Please design the driving wheel for a plastic link track on an indoor rover; 100 a year. Datum: the wheel's middle plane, z outward.

**Track.** Pitch 8.1 mm, pins on a 51.8 mm circle. The pin bosses, 3.4 mm across, are bare from z 12.8 to 16.5, the track's outer edge. Each link also has a window 2.9 mm wide, centred at z -14.35, where the boss is bare on the inside too. The links' inner faces rest at radius 23.85. Two guide horns per link lie between 7.3 and 9.1 mm either side of the middle and reach in to radius 18.1.

**Drive.** A 12 mm hexagon comes from inboard and ends at z -2, with an M4 thread in its end. The screw has a 7 mm head and a 9 mm washer, goes in from outside, and has 12 mm below the head.

**Load.** 0.4 N·m at stall, which is 15.5 N at the pins. Floors are dry and dusty.

An 8.1 mm pitch on a 51.8 mm circle gives twenty teeth. The track offers bare bosses on one side and windows on the other, so I use two toothed rings, each 2.3 mm thick, at the faces of a 31 mm wide wheel. Both push on the bosses; the inner one reaches them through the windows, with 0.3 mm play each side.

The horns run between the rings. The rims start 10 mm from the middle, which leaves 0.9 mm beside each horn. That deep gap would need supports in filament, so the wheel is printed in PA12 powder.

Ten curved spokes a side, 3 mm thick, carry the rims from a 23 mm hub. Its hexagonal socket is 12.3 mm across flats, with a lead-in, and grips 8.5 mm of the drive. At stall its flats see about 400 / (6 × 3.5 × 8.5 × 1.7) = 1.3 MPa.

A 4 mm web takes the screw's clamp, so 7.2 mm of thread engages. The 10.4 mm bore outside it passes the washer and sinks the head.

The part in build123d (millimetres):

```python
"""Sprocket. Two tooth rings on curved spokes; z runs outward from its middle."""

from math import radians, sin
from build123d import *

M4_CLEAR = 4.5
LEAD_IN = 0.4
LINK_PITCH = 8.1
TEETH = 20
KNUCKLE_R = 1.7
PITCH_R = LINK_PITCH / 2 / sin(radians(180 / TEETH))
WHEEL_Y, WHEEL_W = 70, 31  # the wheels stand toward the outer edge of the track
RUN_R = 23.85  # the links' inner faces lie on this radius
TOOTH_TIP_R, TOOTH_T, TOOTH_GAP = 27.6, 2.3, 6.6
RIM_IN_R, RIM_W = 18.5, 5.5
STUD_R, STUD_D, STUD_GROOVE_W, STUD_GROOVE_H, STUD_RING_W, STUD_H = 21.5, 1.6, 3.2, 0.9, 2, 0.5
SPOKES, SPOKE_W = 10, 3
HUB_R, HUB_Z, HUB_BOSS_R, HUB_BOSS_Z, HUB_BORE = 11.5, 9.7, 9, 10.5, 10.4
HUB_WEB, HEX_PLAY = 4, 0.3
COUPLING_AF = 12
COUPLING_L = 28
COUPLING_GAP = 1.5
FRAME_W = 77
COUPLING_END = FRAME_W / 2 + COUPLING_GAP + COUPLING_L - WHEEL_Y  # from the middle of the sprocket
UP = (Align.CENTER, Align.CENTER, Align.MIN)


def make_ring(outside, bore, length):
    with BuildPart() as ring:
        with BuildSketch():
            Circle(outside / 2)
            Circle(bore / 2, mode=Mode.SUBTRACT)
        extrude(amount=length)
    return ring.part


face, rim_back = WHEEL_W / 2, WHEEL_W / 2 - RIM_W
seat = KNUCKLE_R + 0.05
with BuildPart() as sprocket:
    with BuildSketch(Plane.XY.offset(face)):
        Circle(TOOTH_TIP_R)
        with PolarLocations(PITCH_R, TEETH, start_angle=180 / TEETH):
            Circle(seat, mode=Mode.SUBTRACT)
            Polygon((-0.9, -1.5), (2, -TOOTH_GAP / 2), (2, TOOTH_GAP / 2), (-0.9, 1.5), align=None, mode=Mode.SUBTRACT)
        Circle(RIM_IN_R, mode=Mode.SUBTRACT)
    extrude(amount=-TOOTH_T)
    with BuildSketch(Plane.XZ):
        Polygon((RIM_IN_R, rim_back), (RUN_R, rim_back), (RUN_R, face), (RIM_IN_R, face), align=None)
        Polygon((0, 0), (HUB_R, 0), (HUB_R, HUB_Z), (HUB_BOSS_R, HUB_Z), (HUB_BOSS_R, HUB_BOSS_Z), (0, HUB_BOSS_Z), align=None)
    revolve(axis=Axis.Z)
    with Locations((0, 0, face - STUD_GROOVE_H)):  # bolt heads on a raised ring in a groove
        add(make_ring(2 * STUD_R + STUD_GROOVE_W, 2 * STUD_R - STUD_GROOVE_W, STUD_GROOVE_H), mode=Mode.SUBTRACT)
        add(make_ring(2 * STUD_R + STUD_RING_W, 2 * STUD_R - STUD_RING_W, STUD_GROOVE_H - STUD_H))
        with PolarLocations(STUD_R, TEETH):
            Cylinder(STUD_D / 2, STUD_GROOVE_H, align=UP)
    with BuildSketch(Plane.XZ):
        with BuildLine():
            outside = RadiusArc((HUB_R - 0.5, HUB_Z - 3.5), (RIM_IN_R + 0.5, face - 0.7), 14)
            inside = RadiusArc((HUB_R - 0.5, 1), (RIM_IN_R + 0.5, rim_back + 0.3), 14)
            Line(outside @ 0, inside @ 0)
            Line(outside @ 1, inside @ 1)
        make_face()
    spoke = extrude(amount=SPOKE_W / 2, both=True, mode=Mode.PRIVATE)
    with PolarLocations(0, SPOKES):
        add(spoke)
    mirror(about=Plane.XY)
    with Locations((0, 0, COUPLING_END + HUB_WEB)):
        Cylinder(HUB_BORE / 2, WHEEL_W, align=UP, mode=Mode.SUBTRACT)
    Cylinder(M4_CLEAR / 2, WHEEL_W, mode=Mode.SUBTRACT)
    with BuildSketch(Plane.XY.offset(COUPLING_END)):  # socket for the coupling
        RegularPolygon((COUPLING_AF + HEX_PLAY) / 2, 6, major_radius=False)
    extrude(amount=-face, mode=Mode.SUBTRACT)
    chamfer(faces().filter_by(Plane.XY).filter_by_position(Axis.Z, -HUB_BOSS_Z - 0.01, -HUB_BOSS_Z + 0.01)[0].inner_wires()[0].edges(), LEAD_IN)

result = sprocket.part
```
